When our glue valve shuts, its piston rises and sucks a little glue back into the nozzle. The user needs to trim that amount by hand, on top of the valve.

The part works as the piston's upper stop. From the valve cap's top face: the piston's top lies 13 mm below when the suck-back is greatest. The cap has an M6 thread right through, 12 mm long. A sealing lock nut, 5 mm high and 10 mm across flats, sits on the cap.

The stop may be lowered by 1.5 mm at most; beyond that the valve might no longer shut, so the limit must be built in. The piston pushes up with 0.6 MPa on 20 mm, plus 19 N from a spring.

It is touched with silicone on the fingers. Quantity: 300 a year.

Limiting the travel is the main point, so the screw has a shoulder. The 8 mm stem begins 6.5 mm above the cap, which is 1.5 mm above the lock nut. Screwed down that far, it meets the nut and stops.

The load is 0.6 × 314 + 19 = 207 N. On the M6 core, about 18 mm², that is 12 MPa, so the cap's thread sets the size rather than strength. The tip is flat, 4.6 mm across, and chamfered up to the thread so that it starts easily.

A knob 10 mm across and 10 mm high stands clear above the nut, so fingers can turn it while a spanner holds the nut, but only with the air let out of the valve. Against 207 N the screw takes about 0.2 × 207 × 6 = 250 N mm, which is 50 N at the knob's rim and too much for fingers with silicone on them. Against the spring's 19 N alone it takes 23 N mm, or 5 N at the rim. Behind the thread a relief 1.5 mm long lets the threading tool run out before the shoulder.

It is turned from bright 303 stainless bar, knob first and then thread. It needs no coating and wipes clean.

The part in build123d (millimetres):

```python
"""Stroke screw. It trims the suck-back. Its shoulder meets the lock nut 1.5 mm down, while the valve still shuts. The cap's top face lies at z = 58, and z points up."""

from build123d import *

CYLINDER_H = 48
VALVE_CAP_H = 10
PISTON_Z = 37
PISTON_H = 8
KNOB_D, KNOB_Z, KNOB_H, KNOB_STEM, KNOB_NUT, KNOB_TRAVEL = 10, 70, 10, 8, 5, 1.5


def spin(profile, mode=Mode.ADD, at=Location()):
    """Revolves a closed profile of (radius, height) about z."""
    with BuildSketch(Plane.XZ) as half:
        Polygon(*profile, align=None)
    revolve(half.sketch.moved(at), Axis.Z.located(at), mode=mode)


VALVE_TOP = CYLINDER_H + VALVE_CAP_H
PISTON_TOP = PISTON_Z + PISTON_H
KNOB_RELIEF, KNOB_SHOULDER = (4.6, 1.5), VALVE_TOP + KNOB_NUT + KNOB_TRAVEL

r, stem, neck, top, thread_end = KNOB_D / 2, KNOB_STEM / 2, KNOB_RELIEF[0] / 2, KNOB_Z + KNOB_H, KNOB_SHOULDER - KNOB_RELIEF[1]
with BuildPart() as screw:
    spin([(0, PISTON_TOP), (2.3, PISTON_TOP), (3, PISTON_TOP + 0.7), (3, thread_end), (neck, thread_end), (neck, KNOB_SHOULDER), (stem, KNOB_SHOULDER), (stem, KNOB_Z),
          (r - 0.5, KNOB_Z), (r, KNOB_Z + 0.5), (r, top - 0.5), (r - 0.5, top), (0, top)])

result = screw.part
```
